- Task: join a 95 mm² stranded copper conductor, under 13 mm across, to a screwed contact probe at right angles to it. 200 A continuous, 10 kA for 0.2 s.
- Datum: crossing of the conductor axis (Z, cable downward) and the probe axis (X).
- Probe: 3/8-16 UNC stud with a 12.7 mm shoulder that seats at X −7. Full thread runs from 2.5 to 13 mm past the seat. Tightened to 13.5 N·m.
- The conductor is crimped on site. The fitter can't see which way round the lug goes in.
- It is pushed up a 20 mm bore into an elastic 18 mm pocket, from Z −14 to a stop at Z 8. The pocket must grip it. The screen round it ends at Z −92.
- Damp air. 40,000 a year.

Two needs pull apart: the seat must be hard and the crimp soft. The lug is turned from hard-drawn ETP copper, and only the crimp barrel is annealed. The whole is tinned.

The 19.05 mm bar diameter is left as it is. It passes the 20 mm bore and is gripped by the 18 mm pocket. Two milled flats, 14 mm apart, are both seats, so either may face the probe. Each is 12.9 mm wide, just enough for the 12.7 mm shoulder.

At 13.5 N·m the preload is about 7.1 kN. On 55 mm² that is 129 MPa, about half the copper's 250 MPa yield. The thread runs right through and engages the stud over 10.5 mm.

The barrel has a 13.5 mm bore, 46 mm deep. Its 142 mm² of copper carries 1.4 A/mm². The lug ends at Z −68, well inside the screen.

The part in build123d (millimetres):

```python
"""Compression lug."""

from math import radians, tan
from build123d import *

LUG_D, LUG_BORE, LUG_BORE_DEPTH = 19.05, 13.5, 46
LUG_END_Z, LUG_TOP_Z, LUG_CHAMFER = -68, 8, 1.5
PALM_Z, PALM_T = -7.5, 14
THREAD_D = 9.525
EDGE_BREAK = 0.5
DRILL_ANGLE = 118


def section(*corners, plane=Plane.XZ):
    """A closed outline; a corner's third number is its radius."""
    with BuildSketch(plane) as outline:
        Polygon(*[corner[:2] for corner in corners], align=None)
        for u, v, radius in (corner for corner in corners if len(corner) == 3):
            fillet(outline.vertices().sort_by_distance((u, v, 0))[0], radius)
    return outline.sketch.face()


def drill_point(d):
    return d / 2 / tan(radians(DRILL_ANGLE / 2))


r, bore_top = LUG_D / 2, LUG_END_Z + LUG_BORE_DEPTH
with BuildPart() as lug:
    revolve(section((0, LUG_TOP_Z), (r - LUG_CHAMFER, LUG_TOP_Z), (r, LUG_TOP_Z - LUG_CHAMFER), (r, LUG_END_Z),
                    (LUG_BORE / 2 + EDGE_BREAK, LUG_END_Z), (LUG_BORE / 2, LUG_END_Z + EDGE_BREAK),
                    (LUG_BORE / 2, bore_top), (0, bore_top + drill_point(LUG_BORE))), Axis.Z)
    with BuildSketch(Plane.XY.offset(PALM_Z)), GridLocations(PALM_T + LUG_D, 0, 2, 1):
        Rectangle(LUG_D, LUG_D)
    extrude(amount=LUG_TOP_Z - PALM_Z, mode=Mode.SUBTRACT)
    with Locations(Plane.YZ):
        Hole(THREAD_D / 2)

result = lug.part
```
